The fixed outer gear of a small planetary reducer in an underwater thruster. The datum is its front face.
- Three planets run inside it: 30 teeth, module 0.4, 20° pressure angle, profile shift -0.3, 12.56 mm over the tips, 9.8 mm wide, on a circle of 9 mm radius.
- It slides into a 41 mm bore and is clamped between two flat aluminium faces 11 mm apart.
- Three M2.5 clamping screws pass right through at 18 mm radius, at 30°, 150° and 270°.
- A 2.5 mm hardened dowel at 18 mm radius, 90°, enters the last 4 mm from the rear and stops rotation.
- Torque on the ring is 2.5 N m running and 4.3 N m when the drive's overload coupling slips.
- It is greased once, for 3,000 h, with the planets turning at 5,000 r/min on their pins.
- 350 a year.

Planet centres at 9 mm plus a 6 mm planet pitch radius put the ring's pitch circle at 30 mm, so it has 75 teeth. The tooth spaces reach 15.38 mm radius, 0.1 mm beyond the planets' tips.

At overload each planet pushes with 4.3 / (3 × 0.015) = 96 N. That is modest, but the life asks for hard flanks. I turn the blank from 42CrMo4 bar that is already quenched and tempered, broach all the teeth in one pass, drill it and nitride it 0.1 mm deep. Quenching the cut ring would distort the teeth, and nothing trues them afterwards; nitriding hardly moves them. Then I grind the seat, true to the teeth, and both faces. The outside is 40.95 mm and the width 11 mm, 1.2 mm more than the planets.

The screw holes are 2.7 mm, which leaves 1.3 mm of steel to the tooth roots and 1.1 mm to the rim. The dowel hole is 2.6 mm. The dowel takes 4.3 / 0.018 = 240 N in shear, about 49 MPa.

The part in build123d (millimetres):

```python
"""Ring gear."""

import math
from build123d import *

PLAY = 0.05  # a spigot is this much under its bore, H8/f7
LEAD_IN = 0.3
M2 = 2
M2_5 = 2.5
M3 = 3
CLEARANCE = {M2: 2.2, M2_5: 2.7, M3: 3.4}  # ISO 273
GEAR_BORE = 41
MODULE = 0.4
SUN_TEETH = 15
PLANET_TEETH = 30
SHIFT, BACKLASH = 0.3, 0.04
RING_TEETH = SUN_TEETH + 2 * PLANET_TEETH
RING_W = 11
GEAR_SCREWS = 3
GEAR_SCREW_R = 18
GEAR_SCREW_ANGLE = 30
DOWEL_ANGLE = 90
DOWEL_HOLE_D = 2.6


def C(size=LEAD_IN):
    """A chamfer on a corner of a section."""
    return chamfer, size


def corner_near(sketch, x, y):
    return min(sketch.vertices(), key=lambda v: math.hypot(v.X - x, v.Y - y))


def section(*corners):
    """The half section of a turned piece. Each corner is (diameter, z), with C() if it is broken."""
    with BuildSketch(Plane.XZ) as half:
        Polygon(*[(d / 2, z) for d, z, *_ in corners], align=None)
        for d, z, *broken in corners:
            for operation, size in broken:
                operation(corner_near(half, d / 2, z), size)
    return half.sketch


def polar(radius, angle):
    return radius * math.cos(math.radians(angle)), radius * math.sin(math.radians(angle))


def angles(count, first=0):
    return [first + 360 / count * k for k in range(count)]


def tooth_points(teeth, shift, thinner, root_r, tip_r):
    """For each 20 degree involute tooth, the first on +x: root, middle and tip of one flank, then tip, middle and root of the other."""
    pitch_r, pressure = MODULE * teeth / 2, math.radians(20)
    base_r = pitch_r * math.cos(pressure)
    at_pitch = (MODULE * (math.pi / 2 + 2 * shift * math.tan(pressure)) - thinner) / (2 * pitch_r)

    def half_angle(r):
        roll = math.acos(min(base_r / r, 1))
        return math.degrees(at_pitch + math.tan(pressure) - pressure - math.tan(roll) + roll)

    radii = (root_r, (root_r + tip_r) / 2, tip_r)
    return [[polar(r, a - half_angle(r)) for r in radii] + [polar(r, a + half_angle(r)) for r in radii[::-1]] for a in angles(teeth)]


def toothed(points):
    with BuildSketch() as wheel:
        with BuildLine():
            for tooth, following in zip(points, points[1:] + points[:1]):
                ThreePointArc(*tooth[:3])
                Line(tooth[2], tooth[3])
                ThreePointArc(*tooth[3:])
                Line(tooth[5], following[0])
        make_face()
    return wheel.sketch


def ring_gaps():
    """The gaps between the ring gear's teeth are shaped like the teeth of a spur gear."""
    pitch_r = MODULE * RING_TEETH / 2
    return tooth_points(RING_TEETH, -SHIFT, -BACKLASH, pitch_r - MODULE * (1 + SHIFT), pitch_r + MODULE * (1.25 - SHIFT))


with BuildPart() as ring:
    revolve(section((0, 0), (GEAR_BORE - PLAY, 0, C()), (GEAR_BORE - PLAY, RING_W, C()), (0, RING_W)), Axis.Z)
    extrude(Rot(0, 0, 180 / RING_TEETH) * toothed(ring_gaps()), RING_W, mode=Mode.SUBTRACT)
    with PolarLocations(GEAR_SCREW_R, GEAR_SCREWS, GEAR_SCREW_ANGLE):
        Hole(CLEARANCE[M2_5] / 2)
    with Locations(polar(GEAR_SCREW_R, DOWEL_ANGLE)):
        Hole(DOWEL_HOLE_D / 2)

result = ring.part
```
